A beetle-shaped toy drone needs a decorative right wing that a child pushes on from below. It sits against the flat underside of a guard ring, whose outer edge stands up to 76.2 mm from the centreline, on two round bosses 4.4 mm across that stand out 1.05 mm; measured from the rotor axis they lie at (72.3, −16) and (73.9, 0), with the front at −y. Legs plug into the same bosses afterwards, each with a 4.8 mm pad that closes against the boss's end. The wing may reach 140 mm from the centreline, but must keep out of the air under the 70 mm radius rotors. It carries no lift; at worst the 37 g toy rolls over and rests on it with 0.36 N. 100,000 a year, for dry rooms.

The wing has to be light, survive being rolled on and go on by hand. I mould it in black PP, which bends and comes back.

The sheet is 0.9 mm thick at the root, 0.15 mm less than the bosses stand out. It keeps 0.9 mm measured upright, so on the steepest slope of the camber the wall itself is only about 0.75 mm. Its two holes are 4.31 mm, 0.09 mm tight, so it stays on while the legs are fitted. The legs' 4.8 mm pads then overlap the holes and keep it from dropping off. Two holes also fix its direction.

From the root it sweeps outward and back to about 122 mm from the centreline, outside the rotors' air. It rises nearly 19 mm in a smooth camber, which is stiffer than a flat sheet. Five windows take out mass, and a narrow spar, raised 0.6 mm, stiffens the long outer edge. All openings face up, so the mould opens straight, with a parting that follows the camber.

The part in FreeCAD (millimetres):

```python
"""Right wing."""

import FreeCAD as App
import Part
from FreeCAD import Vector

SOFT_PRESS = 0.09
SOCKET_D = 4.4
WING_THICK, WING_ROOT_X, SPAR_RISE = 0.9, 77.3, 0.6
WING_RISE = [(-30, 10), (30, 17), (90, 19)]  # y, and how high the outer edge stands there
WING_OUTSIDE = [
    [(72.5, -24.7), (86, -21.7), (96.7, -16)], [(106.8, -3)], [(106.8, 2)], [(114, 15), (119.5, 32), (121.6, 50), (120.7, 63), (119, 74.7)],
    [(113.5, 80.6)], [(112, 80.6)], [(104.5, 69.8), (96.3, 57)], [(97.6, 49), (96.5, 40.5)], [(92, 47.8)], [(83.7, 51)], [(82.2, 48.5)],
    [(82.3, 38), (80, 27), (76.3, 17.5)], [(72.5, 17.5)], [(70.6, 2), (69.6, -11), (67.6, -22)],
]
WING_WINDOWS = [
    [[(96, 4.3), (102, 2.7)], [(106, 7.5), (112, 18), (117, 33), (119, 50), (117, 68.5)], [(112, 73.8)], [(109.7, 71)], [(111.2, 55), (110, 41), (104.8, 25), (95.7, 9)]],
    [[(79, -11.3), (86, -6.3), (91.2, -0.3)], [(91.2, 5)], [(92.3, 5.5)], [(93.5, 2.7)], [(102.3, 0)], [(102.3, -3.3)], [(93, -13.3), (82, -18.7)], [(77.3, -19.3)]],
    [[(101, 59), (105, 65.5)], [(108, 65)], [(108.8, 55), (107.6, 41), (102.5, 25), (94, 10.3)], [(89, 7.7)], [(84, 10.7)], [(91, 22), (97.5, 35), (100.5, 46), (100.8, 55)]],
    [[(85.6, 46.3), (90, 45.6)], [(94.8, 35.5)], [(89, 23.5), (81.5, 11.5)], [(78.7, 10.8)], [(78.3, 17)], [(82.5, 28), (85, 38), (85.3, 43)]],
    [[(79.2, 7), (82, 9)], [(87.5, 6)], [(88.3, 0.5)], [(84, -3.6), (79.2, -6.7)]],
]
WING_SPAR = [[(79, -22.7), (86, -21.2), (96.4, -15.6)], [(106.3, -2.8)], [(106.3, 2.2)], [(113.6, 15.2), (119.1, 32), (121.2, 50), (120.3, 63), (118.7, 74)],
             [(117.6, 74)], [(119.1, 63), (120, 50), (117.9, 32.3), (112.6, 15.8), (105, 2.6)], [(105, -2.4)], [(95.6, -14.6)], [(85.7, -20), (79, -21.4)]]
LEGS = {"middle": (72.3, -16), "hind": (73.9, 0)}


def flowing(runs, z=0.0):
    """A face from runs of points: each run goes on from the last, as a line or a smooth curve."""
    edges, at = [], None
    for run in runs + [[runs[0][0]]]:
        points = ([at] if at else []) + [Vector(x, y, z) for x, y in run]
        if len(points) == 2:
            edges.append(Part.LineSegment(*points).toShape())
        else:
            curve = Part.BSplineCurve()
            curve.interpolate(points)
            edges.append(curve.toShape())
        at = points[-1]
    return Part.Face(Part.Wire(edges))


def upright(runs, low=-30, high=30):
    return flowing(runs, low).extrude(Vector(0, 0, high - low))


def camber_curve(line):
    """A smooth curve through the six points of line, level at the root and falling at the outer edge."""
    times = [0, 1, 3, 6, 9.5, 12.5]
    first = line[0] + Vector(4, 0, 0) * ((times[1] - times[0]) / 3)
    last = line[-1] - Vector(4, 0, -0.5) * ((times[-1] - times[-2]) / 3)
    curve = Part.BSplineCurve()
    curve.buildFromPolesMultsKnots([line[0], first, *line[1:-1], last, line[-1]], [4, 1, 1, 1, 1, 4], times, False, 3)
    # shift the inner poles until the curve runs through the points
    for _ in range(100):
        for i in range(1, 5):
            curve.setPole(i + 2, curve.getPole(i + 2) + line[i] - curve.value(times[i]))
    return curve


def under_wing(level):
    """All that lies under the wing's cambered surface; level is its height at the root."""
    sections = []
    for y, rise in WING_RISE:
        line = [Vector(WING_ROOT_X + x, y, level + rise * part) for x, part in ((0, 0), (4, 0.06), (12, 0.34), (24, 0.75), (38, 0.99), (50, 0.95))]
        rest = [line[-1], Vector(140, y, line[-1].z), Vector(140, y, -40), Vector(50, y, -40), Vector(50, y, level), line[0]]
        camber = camber_curve(line).toShape()
        sections.append(Part.Wire([camber, *(Part.LineSegment(a, b).toShape() for a, b in zip(rest, rest[1:]))]))
    return Part.makeLoft(sections, True, False, False, 8)


def make_right_wing():
    """z = 0 is the top of the root, which lies against the ring's flat underside."""
    wing = upright(WING_OUTSIDE)
    for window in WING_WINDOWS:
        wing = wing.cut(upright(window))
    sockets = [Vector(x, y, -30) for x, y in (LEGS["middle"], LEGS["hind"])]
    wing = wing.multiFuse([Part.makeCylinder(SOCKET_D / 2 + 1, 60, at) for at in sockets]).removeSplitter()
    for at in sockets:
        wing = wing.cut(Part.makeCylinder((SOCKET_D - SOFT_PRESS) / 2, 60, at))
    wing = wing.common(under_wing(0))
    wing = wing.fuse(upright(WING_SPAR).common(under_wing(SPAR_RISE))).removeSplitter()
    return wing.cut(under_wing(-WING_THICK)).removeSplitter()


result = make_right_wing()
Part.show(result)
```
